Between a heater mat and the stainless face that warms tube caps in a dry bath, this part evens out the heat and ties the sprung unit together.

Everything is centred on the face's single M3 screw, whose nut the part carries. The mat, 76 × 140 mm and 40 W, is glued on top; a 10 mm hole in its middle leaves room for the nut. The stainless face below is 168 mm long and has lips 113 mm apart inside, with a bend radius of 1.5 mm at their foot. Four guide posts with 4.2 mm shanks stand on the part at 94 × 116 mm, each inside a 7 mm spring that presses with up to 7.6 N; the posts also carry the unit's weight of about 4 N. During assembly a screwdriver must pass through to four screws with 5.5 mm heads at 94 × 64 mm. It runs at up to 110 °C. Plan for 2,000 pieces a year.

The mat is narrower than the face it has to warm, so heat must travel sideways. Aluminium 5052 conducts some eight times better than stainless and is also soft enough for self-clinching posts and nut. I use 1.5 mm sheet, laser-cut and deburred.

At 110 mm wide the plate ends just where the stainless bends begin, so it lies flat, and the lips still keep the two aligned. At 158 mm long it stops 5 mm short of the face at each end.

Five holes of 4.2 mm take the nut at the centre and the posts at 94 × 116 mm. The posts' centres are 8 mm from the long edges, and their springs stay 5.5 mm clear of the mat. Four 8 mm holes let the screwdriver and the screw heads through. The corners have a 3 mm radius.

The model, in FreeCAD:

```python
"""Spreader."""

import FreeCAD as App
import Part
from FreeCAD import Vector

SPREADER = (110, 158, 1.5)
POST_PITCH = (94, 116)
SKIRT_PITCH = (94, 64)
CLINCH_HOLE = 4.2  # for self-clinching M3 nuts and standoffs


def grid(pitch, at=(0, 0)):
    return [(at[0] + i * pitch[0] / 2, at[1] + j * pitch[1] / 2) for i in (-1, 1) for j in (-1, 1)]


def hole(x, y, radius):
    return Part.makeCylinder(radius, SPREADER[2] + 2, Vector(x, y, -1))


length, width, thickness = SPREADER
plate = Part.makeBox(length, width, thickness, Vector(-length / 2, -width / 2, 0))
corners = [e for e in plate.Edges if abs(e.CenterOfMass.z - thickness / 2) < 1e-6]
plate = plate.makeFillet(3, corners)

holes = [hole(x, y, CLINCH_HOLE / 2) for x, y in [(0, 0)] + grid(POST_PITCH)]
holes += [hole(x, y, 4) for x, y in grid(SKIRT_PITCH)]  # for the screwdriver and the heads of the four screws at 94 x 64

result = plate.cut(holes)
Part.show(result)
```
